The body of a three-way stopcock joins three fluid lines to a turning plug. Datum: plug axis, z up from the port plane. Sizes in mm.

1. Ports to ISO 594, 6% taper: male slip at 0° (tip 3.925–3.990), female locks at 180° and 270° (mouth 4.270–4.315, two-start thread 7.73–7.83).
2. Stem Ø5.475 over z ±1.3, squeezed 0.055–0.095; Ø1.5 mouths at z 0.
3. Stem journals lean 0.5° a side: front Ø5.48 at z 1.3, up to a Ø6.9 shoulder at z 4; rear Ø5.35 at −1.7, ending at −4.6.
4. Barbs Ø5.2 on springy Ø4.4 fingers catch at −8.5; tip at −9.9.
5. A 40° lug under the head, radius 3.5–5.4, z 4.3–7.6, must stop ±90° from 270° under 790 N mm.
6. 34.5 bar; 17 N sideways at port ends; visible bubbles; alcohol wipes.
7. A swivel collar may later sit behind the male cone.
8. 2,000,000 a year.

Visible bubbles and a barrel that stays stretched call for a clear, tough plastic: polycarbonate, injection moulded. The mould parts through the arms. Pins form the sockets and a slide the male cone, so no seam crosses a sealing cone.

The bore is Ø5.4 over the stem's band, which gives 0.075 mm of squeeze, inside a 2.7 mm wall. Beyond the band it clears both journals by 0.02 mm a side, so they steady the stem.

Lower down, a ramp closes the fingers to a Ø4.6 ledge. Its back face at z −8.3 catches each barb by 0.3 mm with 0.2 mm of end play. A skirt to −10.2 covers the tip.

The stop rib spans 140°, which leaves the 40° lug 180° of travel. The lug's 175 N bears on 4.7 mm², or 37 MPa.

A Ø4.35 groove keeps room for the collar. It is the weakest section: 17 N at the tip gives 30 MPa there, before the corners add to it.

CAD program (CadQuery, mm):

```python
"""Body."""

from math import cos, radians, sin, tan
import cadquery as cq

LUER_TAPER = 0.06
MALE_TIP_D, MALE_CONE = 3.98, 8.5
FEMALE_MOUTH_D, SOCKET_DEPTH, MOUTH_EDGE = 4.27, 12.4, 0.1
THREAD_D, THREAD_ROOT_D, THREAD_LONG = 7.78, 6.7, 1.6
THREAD_LEAD, THREAD_STARTS, THREAD_FLANK = 5, 2, 25
THREAD_THICK = 1.15
RUN_OUT, RUN_OUT_DRAFT = 3, 10  # past the parting each groove runs straight out of the flange
ARM_D, EDGE_R, CORNER_R = 6.8, 0.25, 0.15
FEMALE_PORTS, FEMALE_FACE, FEMALE_ROOT, FUNNEL = (180, 270), 20.3, 13.7, 2.6
FEMALE_NECK_D = 6
MALE_TIP, MALE_ROOT, GROOVE_D, GROOVE_WIDE, SHOULDER_D = 25.8, 12, 4.35, 1.9, 4.9
PASSAGE_D = 1.8
BORE_D, SQUEEZE, BAND, PORT_D = 5.4, 0.075, 1.3, 1.5  # SQUEEZE is on the diameter
JOURNAL_PLAY, SEAL_LEAD = 0.02, 0.4  # a journal at each end of the seal takes the hand's side load; play a side
STEM_D = BORE_D + SQUEEZE
BARREL_D = 10.8
BARREL_BLEND, DRAFT, FIT_DRAFT = 0.3, 1, 0.5
BARREL_FRONT, BARREL_STEP, TAIL_FROM, BARREL_BACK, TAIL_D = 4, -4, -5, -10.2, 8.5
BORE_MOUTH_D, BORE_LEAD = 5.9, 0.4
LEDGE_D, LEDGE_Z, LEDGE_LAND, LEDGE_RAMP, SKIRT_D = 4.6, -8.3, 0.8, 1.2, 6
SWING, LUG_ARC, STOP_GAP, RIB_GAP = 90, 40, 0.3, 0.2  # stop rib and lug
NECK_D = 7
HEAD_UNDER = 7.6
LEAN, FIT_LEAN = tan(radians(DRAFT)), tan(radians(FIT_DRAFT))


def turned(points, axis, radii=None):
    """A solid of revolution about X from points (x, r), or about Z from points (r, z); radii: {point's number: radius}."""
    section = cq.Sketch().face(cq.Wire.makePolygon([cq.Vector(*p) for p in points], close=True))
    for k, radius in (radii or {}).items():
        corner = cq.selectors.NearestToPointSelector((*points[k], 0))
        section = section.vertices(corner).fillet(radius).reset()
    plane, axis_end = ("XZ", (0, 1, 0)) if axis == "Z" else ("XY", (1, 0, 0))
    return cq.Workplane(plane).placeSketch(section).revolve(360, (0, 0, 0), axis_end)


def sector(inner, outer, root, top, middle, arc):
    """Part of a drafted ring about Z that stands on z = root, centred on the direction middle."""
    lean = abs(top - root) * LEAN
    return (
        cq.Workplane("XZ")
        .polyline([(inner, root), (outer, root), (outer - lean, top), (inner + lean, top)])
        .close()
        .revolve(arc, (0, 0, 0), (0, 1, 0))
        .rotate((0, 0, 0), (0, 0, 1), middle - arc / 2)
    )


def thread_groove():
    """One start about X: half a turn, with a drafted run-out past the parting at each end, so that the mould draws."""
    root, crest, flank = THREAD_ROOT_D / 2, THREAD_D / 2, tan(radians(THREAD_FLANK))
    inner = (THREAD_LEAD / THREAD_STARTS - THREAD_THICK) / 2
    outer = inner + (crest + EDGE_R - root) * flank
    groove = (
        cq.Workplane("XZ")
        .polyline([(root, -inner), (crest + EDGE_R, -outer), (crest + EDGE_R, outer), (root, inner)])
        .close()
        .sweep(cq.Wire.makeHelix(THREAD_LEAD, THREAD_LEAD / 2, root), isFrenet=True)
    )
    ends = sorted(groove.faces("%PLANE").vals(), key=lambda f: f.Center().x)
    for side, end in zip((1, -1), ends):
        way = cq.Vector(side * sin(radians(RUN_OUT_DRAFT)), -cos(radians(RUN_OUT_DRAFT)), 0)
        groove = groove.union(cq.Workplane(obj=cq.Solid.extrudeLinear(end, way * RUN_OUT)))
    place = cq.Plane.named("YZ", (FEMALE_FACE - THREAD_LONG / 2 - THREAD_LEAD / 4, 0, 0))
    return cq.Workplane(obj=groove.val().moved(cq.Location(place)))


def female_arm():
    flange = FEMALE_FACE - THREAD_LONG
    arm = turned([(0, 0), (0, ARM_D / 2), (FEMALE_ROOT, ARM_D / 2), (FEMALE_ROOT, FEMALE_NECK_D / 2),
                  (flange, FEMALE_NECK_D / 2), (flange, THREAD_D / 2), (FEMALE_FACE, THREAD_D / 2), (FEMALE_FACE, 0)],
                 "X", {2: EDGE_R, 3: CORNER_R, 4: CORNER_R, 5: CORNER_R, 6: CORNER_R})
    for start in range(THREAD_STARTS):
        arm = arm.cut(thread_groove().rotate((0, 0, 0), (1, 0, 0), start * 360 / THREAD_STARTS))
    return arm


def female_socket():
    floor = FEMALE_FACE - SOCKET_DEPTH
    return turned([(0, 0), (0, PORT_D / 2), (BORE_MOUTH_D / 2, PORT_D / 2), (floor - FUNNEL, PASSAGE_D / 2),
                   (floor, (FEMALE_MOUTH_D - LUER_TAPER * SOCKET_DEPTH) / 2),
                   (FEMALE_FACE - MOUTH_EDGE, (FEMALE_MOUTH_D - LUER_TAPER * MOUTH_EDGE) / 2),
                   (FEMALE_FACE, FEMALE_MOUTH_D / 2 + MOUTH_EDGE), (FEMALE_FACE, 0)], "X")


def male_arm():
    shoulder = MALE_ROOT + GROOVE_WIDE
    return turned([(0, 0), (0, ARM_D / 2), (MALE_ROOT, ARM_D / 2), (MALE_ROOT, GROOVE_D / 2),
                   (shoulder, GROOVE_D / 2), (shoulder, SHOULDER_D / 2),
                   (MALE_TIP - MALE_CONE, (MALE_TIP_D + LUER_TAPER * MALE_CONE) / 2), (MALE_TIP, MALE_TIP_D / 2), (MALE_TIP, 0)],
                  "X", {2: EDGE_R, 3: CORNER_R, 4: CORNER_R, 7: EDGE_R})


def male_passage():
    widening = (MALE_TIP - BARREL_D / 2) * FIT_LEAN
    return turned([(0, 0), (0, PORT_D / 2), (BORE_MOUTH_D / 2, PORT_D / 2), (BARREL_D / 2, PASSAGE_D / 2),
                   (MALE_TIP, PASSAGE_D / 2 + widening), (MALE_TIP, 0)], "X")


def front_journal(z, play=0):
    """The point (r, z) on the stem in front of the seal; with play, on the bore round it."""
    return STEM_D / 2 + (z - BAND) * FIT_LEAN + play, z


def back_journal(z, play=0):
    """The point (r, z) on the bore behind the seal; with play, on the stem in it."""
    return BORE_D / 2 + (z + BAND) * FIT_LEAN - play, z


def bore():
    """From the front: lead-in, journal, seal, journal, the ramp that closes the fingers, ledge and skirt."""
    land = LEDGE_Z + LEDGE_LAND
    return turned([(0, BARREL_FRONT), (BORE_MOUTH_D / 2, BARREL_FRONT),
                   front_journal(BARREL_FRONT - BORE_LEAD, JOURNAL_PLAY), front_journal(BAND + SEAL_LEAD, JOURNAL_PLAY),
                   (BORE_D / 2, BAND), back_journal(-BAND), back_journal(land + LEDGE_RAMP),
                   (LEDGE_D / 2 + LEDGE_LAND * LEAN, land), (LEDGE_D / 2, LEDGE_Z), (SKIRT_D / 2, LEDGE_Z),
                   (SKIRT_D / 2 + (LEDGE_Z - BARREL_BACK) * LEAN, BARREL_BACK), (0, BARREL_BACK)], "Z", {9: EDGE_R})


def is_arm_root(edge):
    return edge.geomType() == "BSPLINE" and edge.Center().Length < BARREL_D


front_r, step_r = BARREL_D / 2 - BARREL_FRONT * LEAN, BARREL_D / 2 + BARREL_STEP * LEAN
back_r = TAIL_D / 2 - (TAIL_FROM - BARREL_BACK) * LEAN
body = turned([(0, BARREL_BACK), (back_r, BARREL_BACK), (TAIL_D / 2, TAIL_FROM), (step_r, BARREL_STEP),
               (BARREL_D / 2, 0), (front_r, BARREL_FRONT), (0, BARREL_FRONT)],
              "Z", {1: EDGE_R, 2: BARREL_BLEND, 3: BARREL_BLEND})
body = body.union(male_arm())
for port in FEMALE_PORTS:
    body = body.union(female_arm().rotate((0, 0, 0), (0, 0, 1), port))
# The arms' roots are blended on each side of the parting
parting = cq.Face.makePlane(4 * MALE_TIP, 4 * MALE_TIP)
front, back = (cq.Workplane(obj=half).edges().filter(is_arm_root).fillet(BARREL_BLEND)
               for half in body.val().split(parting).Solids())
body = front.union(back)
# Stop rib, on the blind side
body = body.union(sector(NECK_D / 2 + RIB_GAP, front_r, BARREL_FRONT, HEAD_UNDER - STOP_GAP, 90, 360 - 2 * SWING - LUG_ARC))
body = body.cut(bore()).cut(male_passage())
for port in FEMALE_PORTS:
    body = body.cut(female_socket().rotate((0, 0, 0), (0, 0, 1), port))

result = body
```
